Five small drives in one toy should share a single two-step gear, twelve to a toy, or 600,000 a year. Every cent counts.

All teeth are module 0.5, 20°. The large step is driven in one of three ways:
- by a 10-tooth pinion, shift +0.3, at 9.55 mm
- by the small step of another such gear, also at 9.55 mm
- by a single-start worm of 5 mm pitch diameter, at 9.4 mm

The small step drives the next large step, or a last gear of 28 teeth at 9.55 mm or 40 teeth at 12.55 mm, both shifted −0.3. Each pair of spur gears gears down 2.8 times, except that with 40 teeth, at 4.

The gear sits tight on a knurled 2 mm steel pin that turns with it. In a train, each gear stands 3.5 mm further along than the one before, and three must fit a room 16.6 mm wide. The worst tooth load is 28 N, on the small step, when a child forces an arm. Greased for life.

The ratio of 2.8 fixes 28 and 10 teeth. Shifts of −0.3 and +0.3 match the neighbours and thicken the small step's roots, which carry the 28 N.

The gear is moulded in acetal, which is stiff and slides well. The large step is 2.5 mm wide and the small one 4.5 mm. At 3.5 mm between stages, the next wheel then runs on the small step with 1 mm to spare at each side, so nobody has to set it. Three gears take 3.5 + 3.5 + 7 = 14 mm of the 16.6 mm room.

The bore is 1.98 mm, a press fit on the pin, with a lead-in at both ends. About 1 mm of material remains between it and the small step's roots. A ring 0.9 mm deep is taken out of the large step's back to thin the middle. Both sets of teeth lie in one half of the mould, so they stay in line with each other.

The model, in CadQuery:

```python
"""Step gear."""

import math
import cadquery as cq

PRESS = 0.04  # steel in plastic; the bore's diameter is half of this, 0.02, under the pin's
MODULE, SHIFT, BACKLASH = 0.5, 0.3, 0.1
PINION = 10
WHEEL = 28
WHEEL_FACE = 2.5
PINION_FACE = 4.5
GEAR_PIN = 2
GEAR_BORE = GEAR_PIN - PRESS / 2


def sin(degrees):
    return math.sin(math.radians(degrees))


def cos(degrees):
    return math.cos(math.radians(degrees))


def polar(r, degrees):
    return r * cos(degrees), r * sin(degrees)


def turned(profile):
    """A profile of (radius, distance along the axis), revolved about Z."""
    return cq.Workplane("XZ").polyline(profile).close().revolve(360, (0, 0), (0, 1))


def toothed(count, shift):
    """The outline of a 20 degree involute gear, with a tooth on +x."""
    def involute(angle):
        return math.degrees(math.tan(angle) - angle)

    def half_tooth(r):
        width = MODULE * (math.pi / 2 + 2 * shift * math.tan(pressure)) - BACKLASH / 2
        return math.degrees(width / 2 / pitch) + involute(pressure) - involute(math.acos(min(base / r, 1)))

    pressure, pitch = math.radians(20), MODULE * count / 2
    base, root, tip = pitch * math.cos(pressure), pitch - MODULE * (1.2 - shift), pitch + MODULE * (1 + shift)
    flank = (base, (base + tip) / 2, tip)
    outline = cq.Workplane("XY")
    for k in range(count):
        middle = 360 * k / count
        rising, falling = [[polar(r, middle + way * half_tooth(r)) for r in flank] for way in (-1, 1)]
        foot, heel = polar(root, middle - half_tooth(base)), polar(root, middle + half_tooth(base))
        outline = outline.lineTo(*foot) if k else outline.moveTo(*foot)
        outline = (
            outline.lineTo(*rising[0])
            .threePointArc(rising[1], rising[2])
            .lineTo(*falling[2])
            .threePointArc(falling[1], falling[0])
            .lineTo(*heel)
        )
    return outline.close()


def shaft_bore(d, z0, z1):
    """A bore with a lead-in at each end."""
    return turned([(0, z0), (d / 2 + 0.15, z0), (d / 2, z0 + 0.3), (d / 2, z1 - 0.3), (d / 2 + 0.15, z1), (0, z1)])


result = (
    toothed(WHEEL, -SHIFT).extrude(WHEEL_FACE)
    .union(toothed(PINION, SHIFT).extrude(WHEEL_FACE + PINION_FACE))
    .cut(turned([(2.1, 0), (5, 0), (4.8, 0.9), (2.3, 0.9)]))
    .cut(shaft_bore(GEAR_BORE, 0, WHEEL_FACE + PINION_FACE))
)
```
